A steel tube, 35 mm across, slides by hand through the lid of a grease pail and must then stand straight. This part guides it. Heights count from the lid's upper face: the sheet is 2 mm thick, with a 40.3 mm hole, and a slotted nut M40x1.5, 9 mm thick, clamps from below. Nothing may reach lower than 12.5 mm beneath the face. A spring plate that locks the tube starts 21 mm above the face and slopes upwards across it. The plate's leg is held by an M6 screw, on an axis 8.5 mm up, over a spacer 12 mm across whose inner end is 27 mm from the tube's axis; the screw's tip comes to 19.5 mm from that axis. Tilting reaches 63 Nm. The place is greasy and outdoors, and 2,000 a year are required.

The longer the guide, the less the tube leans and the lower the edge loads. A 16.5 mm body above the sheet and an 11.5 mm spigot below give 28 mm of bore, 26.5 mm of it between the chamfers, within the room on both sides. At 63 Nm the ends press with about 2.4 kN each. The 35.3 mm bore slides freely and has chamfers to lead the tube in.

Free-cutting steel suits a turned part with threads, and it is blackened. Below the flange, 1.7 mm of plain 40 mm seat centres the spigot in the lid. It is shorter than the sheet is thick, so the nut clamps fully; a relief and the thread follow.

The body is 59 mm across. A milled seat, 14 mm wide and 27 mm from the axis, takes the spacer squarely, with the M6 hole in its middle. Two flats, 55 mm apart, hold the collar while the nut is tightened.

The part in FreeCAD (millimetres):

```python
"""Collar."""

import FreeCAD as App
import Part
from FreeCAD import Vector

EDGE = 0.5  # edge break
LEAD = 1  # lead-in of threads and bores
M6 = 6
SLIDE_BORE = 35.3
SPIGOT_D = 40
SPIGOT_L = 11.5
SPIGOT_SEAT = 1.7
SPIGOT_RELIEF_D = 38
SPIGOT_RELIEF = 1.6
COLLAR_D, COLLAR_H, COLLAR_FLATS, COLLAR_FLAT_H, COLLAR_CHAMFER = 59, 16.5, 55, 12.5, 1.5
LOCK_SCREW_Z = 8.5
LOCK_SEAT = 27
LOCK_SEAT_W = 14


def turned(*points):
    """A revolved outline of (diameter, z) corners."""
    corners = [Vector(d / 2, 0, z) for d, z in points]
    outline = Part.Face(Part.makePolygon(corners + corners[:1]))
    return outline.revolve(Vector(0, 0, 0), Vector(0, 0, 1), 360)


def slider(d, height, cone, screw, screw_z):
    """A bore that leads the tube in, a spigot with a seat for the sheet and a thread, and a tapped cross hole."""
    body = turned(
        (SLIDE_BORE + 2 * EDGE, -SPIGOT_L),
        (SPIGOT_D - 2 * LEAD, -SPIGOT_L),
        (SPIGOT_D, -SPIGOT_L + LEAD),
        (SPIGOT_D, -SPIGOT_SEAT - SPIGOT_RELIEF),
        (SPIGOT_RELIEF_D, -SPIGOT_SEAT - SPIGOT_RELIEF),
        (SPIGOT_RELIEF_D, -SPIGOT_SEAT),
        (SPIGOT_D, -SPIGOT_SEAT),
        (SPIGOT_D, 0),
        (d - 2 * EDGE, 0),
        (d, EDGE),
        (d, height - COLLAR_CHAMFER),
        (d - 2 * COLLAR_CHAMFER, height),
        (SLIDE_BORE + 2 * cone, height),
        (SLIDE_BORE, height - cone),
        (SLIDE_BORE, -SPIGOT_L + EDGE),
    )
    return body.cut(Part.makeCylinder(screw / 2, d, Vector(0, 0, screw_z), Vector(1, 0, 0)))


collar = slider(COLLAR_D, COLLAR_H, LEAD, M6, LOCK_SCREW_Z)
for y in (-COLLAR_FLATS / 2 - COLLAR_D, COLLAR_FLATS / 2):
    corner = Vector(-COLLAR_D / 2, y, COLLAR_H - COLLAR_FLAT_H)
    collar = collar.cut(Part.makeBox(COLLAR_D, COLLAR_D, 2 * COLLAR_FLAT_H, corner))
corner = Vector(LOCK_SEAT, -LOCK_SEAT_W / 2, -COLLAR_D / 2)
collar = collar.cut(Part.makeBox(COLLAR_D, LOCK_SEAT_W, COLLAR_D, corner))

result = collar
Part.show(result)
```
